- Two of these hang from a press's bridge, 110 mm apart, and keep its crosshead from turning.
- Datum: the bridge's underside, z = 0, up positive. The bridge is 12 mm thick with an 8 mm reamed hole.
- Crosshead: bronze bush, bore 10 mm, 24 mm long. Its lower end travels from z −29 to −75 and must be stopped there.
- Above the bridge, a moving belt passes one of the rods, 8.5 mm from its axis on both sides, between z 16 and 22. The roof is at z 33.
- Below, a drawer's guard passes at z −82.
- Loads: 800 N mm of screw torque, so 7 N sideways a rod; 500 N downward a rod if the motor drives the crosshead onto its lower stop.
- Warm, dry air beside a heated plate.
- The rod must come out for service.
- 2,000 a year.

A bronze bush wants a hard, smooth partner, so the rod is hardened shaft steel, turned and then ground to 9.9 mm. That leaves 0.1 mm of play in the bush. With the crosshead at its lowest, 7 N acts about 63 mm down and bends the rod by less than 0.01 mm.

The top steps down to 7.98 mm for the bridge's hole, and the shoulder squares the rod against the underside. An M6 thread above takes a 12 mm washer and a nut, so that the rod can come out; without the washer, the nut would barely overlap the 8 mm hole. A rod that is round all over has nothing to hold it by and can turn with the nut, so its top end has a hex socket, 3 mm across flats and 3 mm deep, as in an M6 set screw. A key in it holds the rod while the nut turns. The socket's floor is at z 19, above the threads that the nut pulls on: with a 1.6 mm washer and 5.2 mm of nut, they end at z 18.8. An M6 nut is under 12 mm across its corners and fits between the belt's two runs.

The thread relief, 4.6 mm in diameter, is the weakest section: 500 N on 16.6 mm² is 30 MPa. The nut loads it more: tightened to 3 N m, it pulls with about 2,500 N, which is 150 MPa, or about 210 MPa with the twist. Shaft steel yields above 340 MPa even where it is soft, so the relief holds at that torque, and the shoulder stays seated under the 500 N.

At z −75 a groove 8 mm in diameter holds an E-clip, which is the crosshead's lower stop. The rod ends at −78.5, clear of the guard by 3.5 mm.

The model, in build123d:

```python
"""Guide rod."""

from build123d import *

ROD_CLIP = (8, 16, 1)
BRIDGE_Z = 292
SLAB_T = 10
BRIDGE_T = 12
PLATEN = (130, 90, 14)
PLATEN_Z = 213
STROKE = 46
SPACER_H = 4
INSULATOR_T = 3
BACKING_T = 6
SPRING_L = 30
PLATEN_TOP = PLATEN_Z + PLATEN[2]
BACKING_Z = PLATEN_TOP + SPACER_H + INSULATOR_T
BACKING_TOP = BACKING_Z + BACKING_T
CROSS_Z = BACKING_TOP + SPRING_L
ROD_D = 10
ROD_SEAT = 8
BUSH_L = 24
BUSH_COLLAR = (16, (BUSH_L - SLAB_T) / 2)
BUSH_Z = CROSS_Z - BUSH_COLLAR[1]
ROD_END, ROD_NECK, ROD_TOP = BUSH_Z - STROKE - 3.5, (4.6, BRIDGE_T - 1, BRIDGE_T + 1), BRIDGE_T + 10
ROD_SOCKET = (3, 3)  # hex: across flats, depth
PLAY = 0.1
EDGE = 0.5
UP = (Align.CENTER, Align.CENTER, Align.MIN)
CENTRE, CUT = [(0, 0)], Mode.SUBTRACT


def rod(d, z0, z1, at=CENTRE, on=Plane.XY, mode=Mode.ADD):
    with Locations(on.offset(z0)), Locations(*at):
        Cylinder(d / 2, z1 - z0, align=UP, mode=mode)


def bore(d, z0, z1, at=CENTRE, on=Plane.XY):
    rod(d, z0, z1, at, on, CUT)


def ends(p):
    rims = p.edges().filter_by(GeomType.CIRCLE).group_by(Axis.Z)
    return [rims[k].sort_by(SortBy.RADIUS)[-1] for k in (0, -1)]


def clip_groove(d, clip, top):
    groove, _, t = clip
    bore(d, top - t - 0.1, top)
    rod(groove, top - t - 0.1, top)


with BuildPart() as p:
    rod(ROD_D - PLAY, ROD_END - BRIDGE_Z, 0)
    rod(ROD_SEAT - PLAY / 5, 0, ROD_NECK[1])
    rod(*ROD_NECK)
    rod(6, ROD_NECK[2], ROD_TOP)
    chamfer(ends(p), EDGE)
    clip_groove(ROD_D, ROD_CLIP, BUSH_Z - STROKE - BRIDGE_Z)
    with BuildSketch(Plane.XY.offset(ROD_TOP - ROD_SOCKET[1])):  # a key here holds the rod while its nut turns
        RegularPolygon(ROD_SOCKET[0] / 2, 6, major_radius=False)
    extrude(amount=ROD_SOCKET[1], mode=CUT)

result = p.part
```
